Two camera housings on a robot's head are open at the rear and need closing, in a way that lets a technician reach the camera. Each housing is an aluminium tube with 2.5 mm walls. Its end is 107 mm wide and 108 mm high; the two corners away from the head are bevelled by 17 mm, with 8 mm radii at both ends of each bevel, and the others have 5 mm radii. M4 threads, 11 mm deep, lie 8 mm from the edge next to the head, 46 mm above and below the middle, and 99 mm from it, 32 mm above and below. The left and right housings are mirror images. They tilt up and down with the cameras, so added weight at the rear counts against the drive. Hands may press on the closure. The halls are dry, and 100 are needed a year.

A flat plate is enough, because the hall is dry and the tube's end is flat. I cut it by laser from 3 mm aluminium 5052 and powder coat it to match the housing.

The plate follows the tube's outline, bevels included, so no edge stands out to catch a sleeve. The outline and the four holes are symmetric about mid-height. Turned over, the same lid fits the mirrored housing, and the shop stocks one piece instead of two.

At 3 mm it is stiff enough between screws up to 92 mm apart without a folded rim, which would have to clear the screw bosses inside. It weighs about 90 g, little for the tilt drive to carry. The holes are 4.5 mm for M4 button screws, 12 mm long: 9 mm of thread engages and the 11 mm deep holes don't bottom. The heads lie on top, as countersinks for M4 would use up most of the thickness.

The model, in CadQuery:

```python
"""Pod lid."""

import cadquery as cq

POD_W = 107
POD_H = 108
POD_BEVEL = 17
POD_SCREWS = [(8, -46), (8, 46), (99, -32), (99, 32)]
LID_T = 3
CLEAR = {3: 3.4, 4: 4.5, 5: 5.5, 6: 6.6, 8: 9}


def pod_outline():
    """x runs outward from the edge next to the head, y up from mid-height; the outer corners are bevelled."""
    w, h, b = POD_W, POD_H / 2, POD_BEVEL
    points = [(0, -h), (w - b, -h), (w, b - h), (w, h - b), (w - b, h), (0, h)]
    return cq.Workplane("XY").polyline(points).close()


lid = (
    pod_outline()
    .extrude(LID_T)
    .edges("|Z").edges("not <X").fillet(8)
    .edges("|Z").edges("<X").fillet(5)
    .faces(">Z").workplane(origin=(0, 0, 0))
    .pushPoints(POD_SCREWS)
    .hole(CLEAR[4])
)

result = lid
```
